- Carries the swing axis of a bench hand's thumb.
- Datum: middle of the wrist edge on the palm's back; x across, y to the fingers, z up, in mm.
- Swing axis along y at x -22, z 9.2. The thumb's hub is 7.2 in diameter and fills y 35.7 to 44.7.
- Two bearing pieces sit on the axis: a tube of 3 mm at the wrist side and a bush of 4.5 mm at the finger side.
- The case's floor is at z 2.5, the lid at z 14. The side wall near x -28 has slots at y 33 to 35.7 and 44.7 to 47.7. The floor has an M1.6 thread at (-15.8, 40.4). A circuit board begins at x -13.3.
- The thumb's root is 7 thick, centred on the axis. It swings 90 degrees to upright and must be stopped a few degrees later. It slants toward the fingers, 55 degrees from the axis, and passes y 44.9 at 6.2 mm from the axis.
- 10 N at the thumb's pad loads each bearing with about 62 N.
- Five a year.

The bearings sit at both ends of the hub, so the bracket is a U: a back 4.6 mm thick and two arms, 2.45 and 2.75 mm thick. Both seats are reamed in line before the gap between the arms is cut. That keeps the axis true, and is why I mill it from one block of 6061 aluminium.

The gap leaves the hub 0.2 mm at either end. The arms reach into the wall's slots with 0.05 mm at their outer faces, so the case places the bracket along the axis. One M1.6 screw, 12 mm long and sunk 1.8 mm into the back, then holds it to the floor.

Strength is ample: even if all 62 N act upwards, they bend an arm by 236 N mm, about 4 MPa over its 11.5 mm height.

The back's face lies at x = -18.2, 0.3 mm from the upright thumb. At its top edge, 4.8 mm above the axis, the thumb touches after about 4 more degrees. The end of the finger-side arm is rounded on top, so that above the axis it reaches no more than 5.8 mm from it, and the slanting thumb swings past.

The part in build123d (millimetres):

```python
"""Thumb bracket."""

from build123d import *

CLEAR = 1.8
HEAD_BORE = 3.3
LEAD_IN = 0.3
CASE_H, FLOOR = 15, 2.5
LID_T = 1
LID_Z = CASE_H - LID_T
MOTOR_Z = 9.2
THUMB_X = -22
BRACKET_X, BRACKET_Y = (-28.4, -13.6), (33, 47.7)
BRACKET_GAP_Y, BRACKET_BACK, BRACKET_ARM_X = (35.5, 44.9), -18.2, -27.8
BRACKET_SCREW, BRACKET_SCREW_L, BRACKET_FIT = (-15.8, 40.4), 12, 0.05
BARREL_L = 9
PIVOT_D = 3
BUSH_D = 4.5
SCREW_SHORT = 0.2  # the screw's tip stops so far short of the palm's back, z = 0
BRACKET_SEAT = BRACKET_SCREW_L + SCREW_SHORT
ALONG_Y = (-90, 0, 0)  # turns +z to +y


def profile(*points):
    with BuildSketch() as sketch:
        Polygon(*points, align=None)
    return sketch.sketch


def mouths(piece, axis):
    """The edges of the holes in a piece's two end faces."""
    faces = piece.faces().sort_by(axis)
    return [edge for face in (faces[0], faces[-1]) for hole in face.inner_wires() for edge in hole.edges()]


(x0, x1), y0, y1 = BRACKET_X, BRACKET_Y[0] + BRACKET_FIT, BRACKET_Y[1] - BRACKET_FIT
with BuildPart() as bracket:
    extrude(Pos(0, 0, FLOOR) * profile((x0, y0), (x1, y0), (x1, y1), (BRACKET_ARM_X, y1), (BRACKET_ARM_X, BRACKET_GAP_Y[1]),
                                       (BRACKET_BACK, BRACKET_GAP_Y[1]), (BRACKET_BACK, BRACKET_GAP_Y[0]), (x0, BRACKET_GAP_Y[0])), LID_Z - FLOOR)
    fillet(bracket.edges().filter_by(Axis.Y).group_by(Axis.Z)[-1].filter_by(lambda e: abs(e.center().X - BRACKET_ARM_X) < 1e-6), LID_Z - MOTOR_Z)
    for y, d in ((y0, PIVOT_D), (y1, BUSH_D)):
        with Locations((THUMB_X, y, MOTOR_Z)):
            Cylinder(d / 2, BARREL_L, rotation=ALONG_Y, mode=Mode.SUBTRACT)
    chamfer(mouths(bracket, Axis.Y), LEAD_IN)
    with Locations((*BRACKET_SCREW, LID_Z)):
        CounterBoreHole(CLEAR / 2, HEAD_BORE / 2, LID_Z - BRACKET_SEAT)

result = bracket.part
```
